This panel closes one end of a robot's control cabinet and carries the cabinet's switches and connections. Positions are from its centre, seen from outside, x to the right, in mm.

- Side skins 496 apart; rail and sill 820 apart; a 50 mm steel post behind each upright edge
- Emergency stop at (-130, 340), pressed with up to 100 N
- Brake release button (-130, 110), key selector (-70, 110), three sockets at x = -130, -70, -10 and y = -20; these and the stop have M22 necks
- Main switch at (-130, 230): body 54 × 54, four 4.5 mm fixing holes on a 72 mm square
- Mains gland (-130, -340) and air inlet (-70, -340), both M20
- Air regulator: 4.5 mm fixing holes at (90, -343) and (90, -197)
- Dry, dusty hall; 100 a year

Flat sheet with many openings is laser work: the openings come from one cut, with no punch tools to pay for at this volume. The 3.3 mm screw pilots are wider than the sheet is thick, so the laser cuts them too and nothing is left to drill. I take 2 mm DC01. The stop button sits 68 mm from the post's inner edge, so a 100 N push bends the sheet little.

The blank is 496 × 820 and fills the opening. It has no folds, because the posts behind its upright edges stiffen it and it can be stitch-welded to them from inside, then painted with the frame.

The M22 devices get 22.5 mm holes and the M20 fittings 20.5. The main switch drops through a 57 mm square opening, which leaves 1.5 mm round its body. Switch and regulator are held by 4.2 mm tapping screws in 3.3 mm pilots, since 2 mm of sheet is thin for a machine thread and these units are seldom removed.

CAD program (CadQuery, mm):

```python
"""Switch panel."""

import cadquery as cq


def grid(xs, ys):
    return [(x, y) for k, x in enumerate(xs) for y in (ys[::-1] if k % 2 else ys)]


def both(v):
    return [-v, v]


CLEAR = {3: 3.4, 4: 4.5, 5: 5.5, 6: 6.6, 8: 9, 10: 11, 12: 13.5, 16: 18, 20: 20.5, 22: 22.5}
TAPPING = dict(d=4.2, length=13, head=8, high=3.5, pilot=3.3)  # pan-head screw for thin sheet
CAB_TOP = 1100
CAB_HALF = 250
CAB_BOTTOM = 110
TOP_T = 20
SKIN = 2
RAIL = (50, 90, 3, 5)
SILL = (60, 60, 3, 5)
SILL_TOP, RAIL_BOTTOM = CAB_BOTTOM + SILL[1], CAB_TOP - TOP_T - RAIL[1]
POST_L = RAIL_BOTTOM - SILL_TOP
STOP_AT, SWITCH_AT, MAINS_AT, AIR_AT = (-130, 340), (-130, 230), (-130, -340), (-70, -340)  # on the left end panel
RELEASE_AT, SELECTOR_AT, SOCKETS_AT = (-130, 110), (-70, 110), grid([-130, -70, -10], [-20])  # sockets for pendant, guard and conveyor
SWITCH_BODY = (54, 54, 68)
SWITCH_SCREWS = grid(both(36), both(36))
GEAR_EAR = 8
REGULATOR, REGULATOR_AT = (60, 130, 60), (90, -270)  # outside, on the left end panel


def gear_screws(size, place=(0, 0)):
    return [(place[0], place[1] + y) for y in both(size[1] / 2 + GEAR_EAR)]


REGULATOR_SCREWS = gear_screws(REGULATOR, REGULATOR_AT)

switch_opening = (
    cq.Workplane("XY")
    .center(*SWITCH_AT)
    .rect(SWITCH_BODY[0] + 3, SWITCH_BODY[1] + 3)
    .extrude(SKIN)
    .edges("|Z")
    .fillet(2)
)

result = (
    cq.Workplane("XY")
    .box(2 * (CAB_HALF - SKIN), POST_L, SKIN, centered=(True, True, False))
    .cut(switch_opening)
    .faces(">Z")
    .workplane(origin=(0, 0, SKIN))
    .pushPoints([STOP_AT, RELEASE_AT, SELECTOR_AT, *SOCKETS_AT])
    .hole(CLEAR[22])
    .pushPoints([MAINS_AT, AIR_AT])
    .hole(CLEAR[20])
    .pushPoints([(SWITCH_AT[0] + x, SWITCH_AT[1] + y) for x, y in SWITCH_SCREWS])
    .hole(TAPPING["pilot"])
    .pushPoints(REGULATOR_SCREWS)
    .hole(TAPPING["pilot"])
)
```
